A quadcopter's battery, up to 0.9 kg, is strapped up against the flat underside of its frame. This part lies between them and stops the pack from sliding or chafing.

Positions are in mm from the centre line and the mid-point between front and rear motors, y aft.
1. The frame plate is 43 mm wide here, with a 0.6 mm chamfer along its edges.
2. Flush screw heads, 6.8 mm across, at (±9.5, -92.5), (±9.5, -11.5) and (±7, 61) must stay reachable.
3. Keep the plate's air holes open: 7.5 mm rounds at (0, -78), (±12, -58) and (0, -44); 4.8 mm rounds at (±14, 20); hexagons 10 mm over corners at (0, 22) and (±8.7, 36); and triangles of about 12 x 6 mm rising from (0, -3.5) and pointing inward from (±16.8, 5.5).
4. In a full climb the pack pulls away with 63 N against its straps.
5. Service is from -20 to 40 °C, outdoors. We need 2,000 a year.

Grip and a soft face call for rubber. EPDM stays flexible at -20 °C and stands sunlight. A flat shape with many holes suits die-cutting from self-adhesive sheet, and the adhesive saves any fastener under the pack.

The sheet is 2 mm thick, so the pack rests on rubber and clear of the flush screw heads. At 41 mm wide, the pad stays on the flat of the plate, inside its chamfers. It runs from y = -87.5 to 53, which leaves the front and tail screws uncovered. Two 8 mm holes give a key access to the 6.8 mm heads at y = -11.5.

The other openings repeat the plate's air holes. Two hexagons and two triangles more are cut where the plate is solid. The pad narrows to 34 mm near its ends.

The part in CadQuery (millimetres):

```python
"""Belly pad."""

import cadquery as cq

PAD_T = 2
BELLY_ROUNDS = [(0, -78, 3.75), (12, -58, 3.75), (0, -44, 3.75), (14, 20, 2.4)]
BELLY_HEXAGONS = [(0, 22, 5, 90), (8.7, 36, 5, 90)]
BELLY_TRIANGLES = [(0, -3.5, 12, 6.5, 0), (16.8, 5.5, 12, 6, 90)]
PAD_SIDE = [(8, -87.5, 2), (17, -82, 2), (17, -65, 1), (20.5, -62, 1), (20.5, 22, 1), (17, 25, 1), (17, 45, 3), (9, 53, 5)]
PAD_ROUNDS, PAD_HEXAGONS, PAD_TRIANGLES = [(9.5, -11.5, 4)], [(8.7, -27.5, 6.3, 90)], [(16.8, -43.5, 12, 6, 90)]
OPENING_R = 1.1


def both(points):
    """The points on the port side and their twins to starboard."""
    return [(side * p[0], *p[1:]) for p in points for side in ((1, -1) if p[0] else (1,))]


def closed(half):
    """A whole outline from its port half."""
    return [*half, *[(-p[0], *p[1:]) for p in reversed(half)]]


def openings(rounds, hexagons, triangles):
    """The round, six-sided and three-sided lightening holes of a plate, as solids."""
    tools = [cq.Workplane("XY").center(x, y).circle(r).extrude(PAD_T) for x, y, r in both(rounds)]
    for x, y, r, turn in both(hexagons):
        hexagon = cq.Workplane("XY").polygon(6, 2 * r).extrude(PAD_T).edges("|Z").fillet(OPENING_R)
        tools.append(hexagon.rotate((0, 0, 0), (0, 0, 1), turn).translate((x, y, 0)))
    for x, y, base, height, turn in both(triangles):
        corners = [(-base / 2, 0), (base / 2, 0), (0, height)]
        triangle = cq.Workplane("XY").polyline(corners).close().extrude(PAD_T).edges("|Z").fillet(OPENING_R)
        tools.append(triangle.rotate((0, 0, 0), (0, 0, 1), turn if x >= 0 else -turn).translate((x, y, 0)))
    return tools


corners = closed(PAD_SIDE)
part = cq.Workplane("XY").polyline([(x, y) for x, y, r in corners]).close().extrude(PAD_T)
for x, y, r in corners:
    part = part.edges(cq.selectors.NearestToPointSelector((x, y, PAD_T / 2))).fillet(r)

for opening in openings(BELLY_ROUNDS + PAD_ROUNDS, BELLY_HEXAGONS + PAD_HEXAGONS, BELLY_TRIANGLES + PAD_TRIANGLES):
    part = part.cut(opening)

result = part
```
